A toothed belt on the dry side of a splash wall has to pull a plate carrier on the wet side, and this part links the two while sliding on the carrier's 7.95 mm rail. From the rail's axis, the wall stands 24 to 26 mm to the right, with a slot 4 to 13 mm up, 170 mm long for 149 mm of travel, that leaves the part 21 mm along the rail and, over its front 22 mm, reaches 20 mm up so that the part can be put through; beyond it runs the belt, 6 mm wide and 1.35 mm thick over its teeth, with its back at 44.25 mm and its lower edge 4 mm up, to be pressed by a plate with two M3 screws 10 mm apart, 0.8 mm up. The carrier's 4.2 mm pin comes down to 6.5 mm above the axis, 11 mm ahead of the screws' middle, under a sheet 12.5 mm up, and the deck is 8.5 mm down, but beyond the wall, 32 to 40 mm to the right, screw heads rise to 3.5 mm below the axis; the belt pulls with 5 N at work and 28 N at stall. Yearly need: 1,500.

The belt pulls 44.6 mm to one side of the rail, so the block could jam. With friction of 0.2, it sticks when 2 x 0.2 x 44.6 / length reaches 1. A bore as short as the 18 mm jaw gives 0.99; 40 mm gives 0.45, so the bore is 40 mm long.

Acetal slides on steel without grease and doesn't mind buffer. The block is milled.

A bridge 18 mm wide and 6 mm thick passes through the wall's slot with at least 1.5 mm of room all round. Stall pull bends it at the body with 28 x 37.6 = 1,050 N mm; over 6 x 18² / 6 = 324 mm³ that is 3 MPa. A 5 mm radius eases one inner corner.

The jaw's seat is 1.1 mm deep, so the clamp plate squeezes the belt by 0.25 mm. On top, a slot 4.3 mm wide runs across the travel: the pin has 0.1 mm of play along the rail and is free sideways, so block and carrier don't force each other's guidance.

CAD program (OpenSCAD, mm):

```openscad
// Drive block.

$fn = 96;

eps = 0.01;
RIGHT = [0, 90, 0];  // turns z to +x
AFT = [-90, 0, 0];   // turns z to +y
PITCH = 0.5;  // M3 metric coarse thread
RAIL_X = -29;
RAIL_Z = 64.5;
RAIL_D = 8;
BELT_X = 22;
BELT_Z = 71.5;
PULLEY_R = 6.1;
BELT_W = 6;
BELT_T = 0.65;
TOOTH = 0.7;
BELT_SQUEEZE = 0.25;
DRIVE_L = 18;
DRIVE_BORE = 40;
DRIVE_X = [-7, 7];
DRIVE_Z = [-6, 11.5];
DRIVE_FACE = BELT_X - PULLEY_R + TOOTH - BELT_SQUEEZE - RAIL_X;  // the clamp presses on 9 teeth
BRIDGE_END = DRIVE_FACE - 10;
BRIDGE_Z = 5.5;
JAW_Z = -2.5;
BELT_STEP = [BELT_X - PULLEY_R - BELT_T - RAIL_X, BELT_Z - BELT_W / 2 - 0.5 - RAIL_Z];
CLAMP_HOLES = [for (y = [-5, 5]) [DRIVE_FACE, y, 0.8]];
PIN_SLOT = [8, 4.3, 5.5];
PIN_Y = (DRIVE_L - DRIVE_BORE) / 2;
FILLET_R = 5;

left = DRIVE_X[0];
right = DRIVE_X[1];
low = DRIVE_Z[0];
top = DRIVE_Z[1];
half = DRIVE_L / 2;

function span(size, middle = 0) = [middle - size / 2, middle + size / 2];

module block(xs, ys, zs) {
    translate([xs[0], ys[0], zs[0]])
        cube([xs[1] - xs[0], ys[1] - ys[0], zs[1] - zs[0]]);
}

// Holes into the face that looks along out.
module holes(points, out, d, depth) {
    for (p = points)
        translate(p) rotate(out) translate([0, 0, -depth])
            cylinder(d = d, h = depth + eps);
}

module tapped(points, out, d, depth) {
    holes(points, out, d, depth);
    holes(points, out, d - PITCH, depth + 2 * PITCH);
}

module plan() {
    polygon(concat(
        [[left, half - DRIVE_BORE], [right, half - DRIVE_BORE]],
        [for (i = [0 : 24])
            let (a = 180 - i * 90 / 24)
            [right + FILLET_R + FILLET_R * cos(a), -half - FILLET_R + FILLET_R * sin(a)]],
        [[DRIVE_FACE, -half], [DRIVE_FACE, half], [left, half]]
    ));
}

module pin_slot() {
    x = (PIN_SLOT[0] - PIN_SLOT[1]) / 2;
    translate([0, PIN_Y, top - PIN_SLOT[2]])
        linear_extrude(PIN_SLOT[2] + eps)
            hull()
                for (side = [-1, 1])
                    translate([side * x, 0]) circle(d = PIN_SLOT[1]);
}

difference() {
    translate([0, 0, low]) linear_extrude(top - low) plan();
    block([right, BRIDGE_END], span(DRIVE_BORE), [low - eps, BRIDGE_Z]);
    block([BRIDGE_END - eps, DRIVE_FACE + eps], span(DRIVE_L + 2 * eps), [low - eps, JAW_Z]);
    block([BELT_STEP[0], DRIVE_FACE + eps], span(DRIVE_L + 2 * eps), [BELT_STEP[1], top + eps]);
    holes([[0, half, 0]], AFT, RAIL_D, DRIVE_BORE + eps);
    pin_slot();
    tapped(CLAMP_HOLES, RIGHT, 3, 7);
}
```
